This shaft takes power from inside a small gearbox to a belt pulley on top of it. Distances are in mm from its lower end.

- Lower bearing: plain plastic bore, 2.14 at its narrowest, ending at 1.65.
- Plastic gear: bore 2.12, seated from 1.8 to 8.8, pushed on from the lower end. It must be held against turning and stop exactly at 8.8.
- Upper bearing: plain plastic bore, 2.14 at its narrowest, from 9.75 to 20.75. Its lower face limits upward travel.
- Pulley: plastic, bore 1.97, pushed on from the top over 20.9 to 27. The shaft's end is its stop.
- Torque 14 mN·m at 317 rpm. The belt pulls sideways with up to 5 N at 25.8.
- No clips or loose rings. Greased, indoors; 100,000 a year.

Both bearings ask for 2.0 mm, but the gear's bore is 2.12 mm, so a plain rod would leave it loose. The shaft is 27 mm long and 2.0 mm across, with a thicker seat of 2.15 mm from 1.8 to 8.8 mm. The gear slides freely over the thin lower end and grips only on its seat.

A collar 3.55 mm across and 0.8 mm thick begins at 8.8 mm. It stops the gear, and its upper face runs 0.15 mm below the upper bearing.

At 100,000 a year I head the shaft from C10C wire, which forms collar and seat without cutting. Knurls under gear and pulley carry the torque, and nickel protects the surface. Smooth seats would hold by friction alone, and their 0.03 mm of interference loses grip as the plastic creeps; on a knurl it creeps into the grooves and locks. Each knurl has 20 straight grooves, 0.1 mm deep. They run from 2.2 to 8.5 mm with their crests at 2.15 mm, and from 21 to 26.7 mm with their crests at 2.0 mm, so that the upper bearing still passes over them. The lower knurl ends 0.3 mm short of the collar, which leaves room for the rolls. Rolling raises the crests, so the blank is about 0.06 mm thinner there.

The belt bends the shaft most where it leaves the upper bearing: 5 N × 5.05 mm = 25 N·mm, or about 32 MPa in a 2 mm section. The knurl begins 0.25 mm higher, on a core of 1.8 mm: 5 N × 4.8 mm = 24 N·mm, or about 42 MPa. Both are low for this steel. Both ends are chamfered to lead into the bores.

The part in CadQuery (millimetres):

```python
"""Pulley shaft."""

import cadquery as cq

COLLAR_H = 0.8
COLLAR_W = 0.7
PINION_W = 3.6
GEAR_HUB_H = 3.4
THIRD_Z = 22.8
PIN_D = 2
PULLEY_SHAFT_Z = 17.4
PULLEY_SHAFT_L = 27
PULLEY_SEAT_D = PIN_D + 0.15
KNURL_GROOVES = 20
KNURL_DEPTH = 0.1
KNURLS = [(PULLEY_SEAT_D, 2.2, 8.5), (PIN_D, 21, 26.7)]  # diameter over the crests, start, end: under the gear and the pulley


def turned(*corners):
    """The revolve about z of an outline in (r, z)."""
    return cq.Workplane("XZ").polyline(corners).close().revolve(360, (0, 0, 0), (0, 1, 0))


def collared(d, length, collar, seat_d=0, seat_end=0):
    """The profile (r, z) of a headed shaft whose collar begins at z = collar; a thicker seat may run from the collar to seat_end."""
    r, seat, top = d / 2, seat_d / 2, collar + COLLAR_H
    rim = max(r, seat) + COLLAR_W
    below = [(r, seat_end), (seat, seat_end + 0.3), (seat, collar)] if seat and seat_end < collar else [(r, collar)]
    above = [(seat, top), (seat, seat_end - 0.3), (r, seat_end)] if seat and seat_end > collar else [(r, top)]
    return [(0, 0), (r - 0.25, 0), (r, 0.25), *below, (rim, collar), (rim, top), *above, (r, length - 0.25), (r - 0.25, length), (0, length)]


PULLEY_SHAFT = collared(PIN_D, PULLEY_SHAFT_L, THIRD_Z + GEAR_HUB_H - PULLEY_SHAFT_Z, PULLEY_SEAT_D, THIRD_Z - PINION_W - PULLEY_SHAFT_Z)

pin = turned(*PULLEY_SHAFT)
for d, start, end in KNURLS:  # each groove is cut by the corner of a square bar
    bars = (
        cq.Workplane("XY", origin=(0, 0, start))
        .polarArray(d / 2 + KNURL_DEPTH / 2, 0, 360, KNURL_GROOVES)
        .polygon(4, 3 * KNURL_DEPTH)
        .extrude(end - start)
    )
    pin = pin.cut(bars)

result = pin
```
